On a survey boat's battery box, the radio bay needs a watertight cover that crews rarely open. The bay's top is 116 by 97 mm with 12 mm corners, round an opening of 90 by 72 mm; a sponge seal in the box's rim pushes up against the cover. From the middle of that top, M3 screws enter the box at (±48, ±38.5). The cover carries a push-button switch with an M16 × 1 thread, 10 mm long, at (26, -4), and two 3 mm light rods over lamps at (-8, -12) and (2, -12). A 22 mm strap is cinched across it and down both sides. It lies in sun, rain and frost, and up to 15 mm of height is free above the rim. Plan on 200 a year.

Strong sun calls for ASA, which weathers better than ABS. At this number the cover is routed from sheet and needs no mould.

The switch settles the thickness. At 8 mm the cover gives the M16 × 1 thread eight turns, so the switch screws straight into it. The same thickness keeps the plate stiff between its four corner screws, where the sponge pushes back.

The underside stays flat, because the seal has its groove in the box. The outline matches the bay's top, 116 by 97 mm with 12 mm corners. The upper edge has a 6 mm radius, so the strap bends round it without being cut.

The screw holes are 3.4 mm. The light rods are bonded into 3.1 mm holes, which leaves 0.05 mm of adhesive all round to keep water out.

The model, in build123d:

```python
"""Bay cover."""

from build123d import *

UP = (Align.CENTER, Align.CENTER, Align.MIN)
BOND = 0.1
CASE_W = 116
CASE_R = 12
LID_L = 97
COVER_T = 8
LID_EDGE = 6
COVER_SCREWS = [(x, y) for x in (-48, 48) for y in (-38.5, 38.5)]
SWITCH_AT, SWITCH_D, LAMPS, PIPE_D = (26, -4), 16, [(-8, -12), (2, -12)], 3  # from the cover's middle


def lid(thick, *holes):
    """holes: places, diameter and depth from the underside."""
    with BuildPart() as plate:
        with BuildSketch():
            RectangleRounded(CASE_W, LID_L, CASE_R)
        extrude(amount=thick)
        fillet(plate.edges().group_by(Axis.Z)[-1], LID_EDGE)
        for places, d, depth in holes:
            with Locations(*places):
                Cylinder(d / 2, depth, align=UP, mode=Mode.SUBTRACT)
    return plate.part


result = lid(COVER_T, (COVER_SCREWS, 3.4, COVER_T), ([SWITCH_AT], SWITCH_D, COVER_T), (LAMPS, PIPE_D + BOND, COVER_T))
```
